On the side of a robot's turret a bundle of motor cables needs a roof against spatter and a firm hold before it crosses to the moving arm. Datum: the waist axis and the height of a machined pad; x to the rear, y outward.

- Pad from x -40 to 50 and from y 110 out to the turret's side, with two M6 threads at x -15 and 25, y 127. The side bulges to y 151.
- Cable clamp, 48 × 16 and 38 high, hung under the roof at x -20, y 178: two M5 screws, 38 apart across the run.
- Welding lead's clamp, 40 × 16, on top at x 76, y 178: two M5, 30 apart.
- The bundle comes from the rear and from the turret's side, behind x 42, and leaves forward.
- Pull and weight of all cables: 70 N.
- 600 a year.

A single bent sheet does the job: foot, leg, roof and outer skirt, with three bends. Mild steel, 3 mm thick, is laser-cut and pressed.

The hanging clamp sets the roof's width. It is 48 mm wide and needs flat metal; with a 6 mm bend zone on each side, the roof becomes 60 mm wide. It stands 36 mm above the pad and reaches out past the turret's bulge, so the clamp can hang beside the casting. The skirt is 65 mm deep and hides clamp and screws from spatter.

The leg stops at x 42 while the roof runs on to 119, which leaves the opening for the cables.

At 70 N on the clamp, the leg bends with 2 Nm over 75 × 3 mm, or 18 MPa. The clamp holes are tapped M5, but 3 mm is less than four turns, so lock nuts back them. The hanging clamp's two holes end less than 3 mm from the bend zones, and the press would pull them oval: the laser cuts them as 3 mm pilots, and they are drilled and tapped after bending. The skirt has one more hole, for an M6 screw. Powder coat finishes it.

CAD program (OpenSCAD, mm):

```openscad
/*
Harness cover.

x = 0 is the waist axis. y = 0 is the roof's middle, 178 out from that axis, and y runs inward, to the turret. z = 0 is the roof's underside, 33 above the pad.
TURRET_DECK, COVER_TOP, COVER_Y, COVER_SCREWS and the height in COVER_STUD count from the waist axis at floor level, with y negative on this side.
*/

$fn = 96;
eps = 0.01;

MAIN_CLAMP = [19, 19, 38];  // bore, height of a half, screw spacing
LEAD_CLAMP = [15, 13, 30];

function clamp_points(at, clamp = MAIN_CLAMP) =
    [for (side = [-1, 1]) [at[0], at[1] + side * clamp[2] / 2]];

TURRET_DECK = 205;
COVER_Y = -178;
COVER_TOP = 241;
COVER_SCREWS = [[-15, -127], [25, -127]];

// Sheet
thickness = 3;
radius = 3;
setback = radius + thickness;

COVER_FRONT = -33;
COVER_BACK = 119;
COVER_LEG = 42;
COVER_HALF = 30;
COVER_SKIRT = 65;
COVER_SLEEVE_CLAMP = [-20, 0];
COVER_LEAD_CLAMP = [76, 0];
COVER_STUD = [97, 226];
HARNESS_COVER_TAPS = concat(clamp_points(COVER_SLEEVE_CLAMP),
                            clamp_points(COVER_LEAD_CLAMP, LEAD_CLAMP));

corner = 6;
roof = COVER_HALF - setback;
floor_z = thickness - COVER_TOP;
deck = TURRET_DECK + floor_z;
hem = thickness - COVER_SKIRT;
foot = COVER_HALF + radius;
foot_end = foot + 28;

function arc(c, r, from, to) =
    [for (i = [0 : $fn / 4]) let (a = from + (to - from) * i / ($fn / 4))
        c + r * [cos(a), sin(a)]];

// The bent sheet seen along x: skirt outside, roof, leg and foot inside.
module section() {
    foot_axis = [foot, deck + setback];
    polygon(concat(
        [[-COVER_HALF, hem - eps]],
        arc([-roof, -radius], setback, 180, 90),
        arc([roof, -radius], setback, 90, 0),
        arc(foot_axis, radius, 180, 270),
        [[foot_end + eps, deck + thickness], [foot_end + eps, deck]],
        arc(foot_axis, setback, 270, 180),
        arc([roof, -radius], radius, 0, 90),
        arc([-roof, -radius], radius, 90, 180),
        [[-COVER_HALF + thickness, hem - eps]]
    ));
}

// Seen from above: the leg and foot are narrower than the roof.
module plan() {
    polygon(concat(
        [[COVER_FRONT, -COVER_HALF - eps],
         [COVER_BACK + eps, -COVER_HALF - eps],
         [COVER_BACK + eps, roof - 2],
         [COVER_LEG, roof - 2]],
        arc([COVER_LEG - corner, foot_end - corner], corner, 0, 90),
        arc([COVER_FRONT + corner, foot_end - corner], corner, 90, 180)
    ));
}

// Seen from outside: the skirt tapers at the back.
module elevation() {
    shoulder = -radius - 4;
    taper = atan(6 / (shoulder - hem));
    polygon(concat(
        arc([COVER_FRONT + corner, hem + corner], corner, 180, 270),
        arc([COVER_BACK - 6 - corner * tan(45 - taper / 2), hem + corner],
            corner, 270, 360 - taper),
        [[COVER_BACK, shoulder],
         [COVER_BACK, thickness + eps],
         [COVER_FRONT, thickness + eps]]
    ));
}

module folded() {
    intersection() {
        translate([COVER_FRONT - eps, 0, 0])
            rotate([90, 0, 90])
                linear_extrude(COVER_BACK - COVER_FRONT + 2 * eps) section();
        translate([0, 0, hem - eps])
            linear_extrude(COVER_SKIRT + 2 * eps) plan();
        translate([0, foot_end + eps, 0])
            rotate([90, 0, 0])
                linear_extrude(foot_end + COVER_HALF + 2 * eps) elevation();
    }
}

module hole(d) {
    translate([0, 0, -eps])
        cylinder(d = d, h = thickness + 2 * eps);
}

module harness_cover() {
    difference() {
        folded();
        for (p = HARNESS_COVER_TAPS)
            translate([p[0], p[1], 0]) hole(5);
        for (p = COVER_SCREWS)
            translate([p[0], p[1] - COVER_Y, deck]) hole(6.6);
        translate([COVER_STUD[0], -COVER_HALF, COVER_STUD[1] + floor_z])
            rotate([-90, 0, 0]) hole(6.6);
    }
}

harness_cover();
```
